- Holds the safety valve of a 3 bar sprayer on a tank port. Datum z = 0: the port's mouth, outward positive.
- Port: outside thread 18.2 mm, root 16, pitch 3, 30° flanks, from z = −8 to −2.
- Flat seal on the mouth: 16 × 11 mm, 2 thick, to be squeezed to 1.6.
- Stem: 4.4 mm, passes through and moves 3 mm outward. It carries an O-ring of 1.5 mm cord, 7.6 mm across, centred at z = 10.45 when shut. The ring closes inward.
- Spring: 7.2 mm outside, 0.8 wire, presses outward on this part at z = 1.6 with 13.1 N.
- The valve must open between 3 and 4.5 bar and never stick.
- Screwed on by hand, outdoors.
- 100,000 needed each year.

The opening pressure follows from the circle on which the ring seals. A 45 degree cone, from 6.1 to 7.9 mm across, meets the ring at 7.15 mm. That is 40 mm², and 13.1 / 40 gives 3.3 bar. A cone of 15 to 20 degrees would be about as steep as rubber's friction allows, and the ring could wedge in it.

The bore below is 5.9 mm. Round the 4.4 mm stem it leaves 12 mm² for the air, yet it is narrow enough for the spring to rest on the face beside it. The same face squeezes the flat seal.

The body is a PP moulding: a nut 16 mm long with eight ribs for the fingers, and a slim neck that carries the seat out to z = 10.5. The inside thread is cut after moulding, which needs no unscrewing core.

CAD program (CadQuery, mm):

```python
"""Relief body, with z = 0 on the nut's mouth, 9.5 mm inward of the port's mouth; outward is positive.

PORT_MOUTH, PORT_NUT_Z and RELIEF_SEAT_Z count from a point 14.5 mm inward of the port's mouth.
"""

from math import radians, tan
import cadquery as cq

DRAFT = 0.6
SLOPE = tan(radians(DRAFT))
PORT_THREAD = (16, 18.2, 3, 0.6, 30, 2)
THREAD_PLAY = 0.2
PORT_MOUTH = 14.5
PORT_NUT_Z = 5
SEAL_SET = 1.6
PORT_NUT = (16, 13.1, (23, 21.2), (8, 3, 26, 21.8), 2.5)
RELIEF_BODY = (PORT_NUT[0], PORT_MOUTH + SEAL_SET - PORT_NUT_Z, *PORT_NUT[2:])
RELIEF_SEAT_Z = 25
RELIEF_BORE = 5.9


def turned(*points):
    """Revolves a half section of (radius, height) points."""
    return cq.Workplane("XZ").polyline(points).close().revolve(360, (0, 0, 0), (0, 1, 0))


def cored(d, z0, z1):
    """A cored hole, d across at z0, that widens by its draft toward z1."""
    return turned((0, z0), (d / 2, z0), (d / 2 + SLOPE * abs(z1 - z0), z1), (0, z1))


def helix(thread, turns, play=0):
    """The numbered turns of a thread, turn 0 from half a pitch above z = 0; with play, the groove that it runs in."""
    root, crest, pitch, width, flank, _ = thread
    inner, outer, tip = root / 2 - 0.1, crest / 2 + play, (width + play) / 2
    foot = tip + (outer - inner) * tan(radians(flank))
    path = cq.Wire.makeHelix(pitch, pitch, root / 2)
    turn = (
        cq.Workplane("XZ")
        .polyline([(inner, -foot), (outer, -tip), (outer, tip), (inner, foot)])
        .close()
        .sweep(path, isFrenet=True)
    )
    return [turn.translate((0, 0, (k + 0.5) * pitch)) for k in turns]


def run_out(thread):
    """Diameter, start and end of the groove in which a nut's thread ends."""
    end = (thread[5] + 0.5) * thread[2]
    return thread[1] + 3 * THREAD_PLAY, end - thread[2] / 3, end + thread[2]


def inside_thread(part, thread):
    """Cuts the thread into a nut."""
    d, start, end = run_out(thread)
    part = part.cut(turned((0, start), (d / 2, start), (d / 2, end), (0, end)))
    for turn in helix(thread, range(-1, thread[5]), THREAD_PLAY):
        part = part.cut(turn)
    return part


def nut(sizes, bore, plain=1.2):
    """A ribbed nut as moulded, with its mouth on z = 0."""
    length, depth, (mouth, top), (count, width, wide, narrow), knee = sizes
    part = turned((0, 0), (mouth / 2 - knee / 4, 0), (mouth / 2, knee), (top / 2, length - 1), (top / 2 - 1, length), (0, length))
    sections = [
        cq.Sketch().rect(4, w).vertices().fillet(0.5).moved(cq.Location(cq.Vector(d / 2 - 2, 0, z)))
        for z, d, w in ((0.2, mouth - knee / 2 + 0.6, 0.85 * width), (knee, wide, width), (knee + 2.2, wide - 0.1, 0.97 * width),
                        (length - plain, narrow, 0.75 * width))
    ]
    rib = cq.Workplane("XY").placeSketch(*sections).loft(ruled=True)
    for i in range(count):
        part = part.union(rib.rotate((0, 0, 0), (0, 0, 1), i * 360 / count))
    return part.cut(cored(bore, depth, 0))


def minor(thread):
    """The bore of a nut."""
    return thread[0] + THREAD_PLAY


threaded = True

length, depth = RELIEF_BODY[:2]
seat, bore = RELIEF_SEAT_Z - PORT_NUT_Z, RELIEF_BORE / 2
body = (
    nut(RELIEF_BODY, minor(PORT_THREAD))
    .union(turned((0, length), (5.4, length), (5, seat), (0, seat)))
    .cut(turned((0, depth), (bore, depth), (bore + 0.1, seat - 0.9), (bore + 1, seat), (0, seat)))
)
if threaded:
    body = inside_thread(body, PORT_THREAD)

result = body
```
